Needed: 80 a year of the stiff skin for the upper half of a folded rod, which hangs between two small tilting discs. A skin lies on each side of a 0.02 mm film, and the rod is 0.235 mm thick in all.

Heights z run from the lower disc's mid-plane, and x runs along this half from the upright fold. The fold reaches from z = 0.35 to 1.35, with its curve ending at x = 0.05. The upper disc's seat is centred on x = 1.135. It is 1.0 mm wide and 0.235 mm thick, with its underside at z = 2.982 and a mortise of 0.65 × 0.265 mm.

This half runs over the lower disc, which is 5.8 mm across and 0.235 mm thick, toward that disc's tilt axis. When the disc tilts 11.4° the rod sinks by 0.42 mm, but the disc under its far end sinks by less than half of that. The two must not touch. Pull from rotation is 0.06 N for the whole rod.

Clearance over the lower disc sets the bottom edge. It starts at z = 0.35 by the fold and climbs to 0.8 at x = 2.25. Had it stayed level, the far end would touch the disc at full tilt; as drawn, about 0.4 mm remains there.

From the panel a riser 0.75 mm wide, between x = 1.5 and 2.25, goes up and leans back to the seat. It ends in a shoulder 1.0 mm wide, as wide as the seat, that bears on the 0.175 mm left at each side of the mortise. The tenon above is 0.55 mm wide, passes through the mortise and stands 0.2 mm proud for glue, with 0.08 mm chamfers to lead it in.

At the fold the skin stops at x = 0.12, clear of the film's curve. The load is small, so stiffness at low weight decides the material: phenolic laminate, 0.095 mm. It is laser cut.

CAD program (FreeCAD, mm):

```python
"""Rod upper face, drawn flat: the brief's height z runs along Y here, and the skin's thickness along Z."""

import FreeCAD as App
import Part
from FreeCAD import Vector
from math import radians, tan

FACE = 0.095
FILM = 0.0203
BOND = 0.0125  # epoxy sheet adhesive, tacked to each face and cut with it, so that none lies on a flexure
STACK = 2 * (FACE + BOND) + FILM
PLATE_GAP = 3.1
PHASE = 42  # 90 less the angle between the two discs' tilt axes
SEAT_WIDTH = 1.0
ROD_R = 2.55  # from the axis about which the discs spin to a rod's film
TENON_WIDTH = 0.55
TENON_PROUD = 0.2
TENON_LEAD_IN = 0.08
KNEE_ANGLE = 90 - PHASE
KNEE_X = ROD_R * tan(radians(KNEE_ANGLE / 2))
KNEE_GAP = 0.12  # bare film on each side of the middle fold
UPPER_LENGTH = 2.25
PANEL_FOOT, PANEL_TOP = 0.35, 1.35
HEEL_FROM, HEEL_RISE = 0.3, 0.8  # keeps this half clear of the lower disc at full tilt
RISER_RUN, RISER_HEAD = 0.75, 0.3  # the riser leans back over its panel, to the upper disc's seat


def tenon_corners(shoulder, way):
    """A tenon that runs from a shoulder at that height through a seat, upward (1) or downward (-1)."""
    end = shoulder + way * (STACK + TENON_PROUD)
    side = [(TENON_WIDTH / 2, shoulder), (TENON_WIDTH / 2, end - way * TENON_LEAD_IN), (TENON_WIDTH / 2 - TENON_LEAD_IN, end)]
    return [*[(KNEE_X + way * x, z) for x, z in side], *[(KNEE_X - way * x, z) for x, z in reversed(side)]]


def upper_panel_corners(start):
    near, far, shoulder = KNEE_X - SEAT_WIDTH / 2, KNEE_X + SEAT_WIDTH / 2, PLATE_GAP - STACK / 2
    riser = UPPER_LENGTH - RISER_RUN
    return [(start, PANEL_FOOT), (HEEL_FROM, PANEL_FOOT), (UPPER_LENGTH, HEEL_RISE), (UPPER_LENGTH, PLATE_GAP - PANEL_TOP), (far, shoulder - RISER_HEAD),
            (far, shoulder), *tenon_corners(shoulder, 1), (near, shoulder), (near, shoulder - RISER_HEAD), (riser, PLATE_GAP - PANEL_TOP),
            (riser, PANEL_TOP), (start, PANEL_TOP)]


corners = upper_panel_corners(KNEE_GAP)

outline = Part.makePolygon([Vector(x, z, 0) for x, z in [*corners, corners[0]]])
face = Part.Face(outline).extrude(Vector(0, 0, FACE))

result = face
Part.show(result)
```
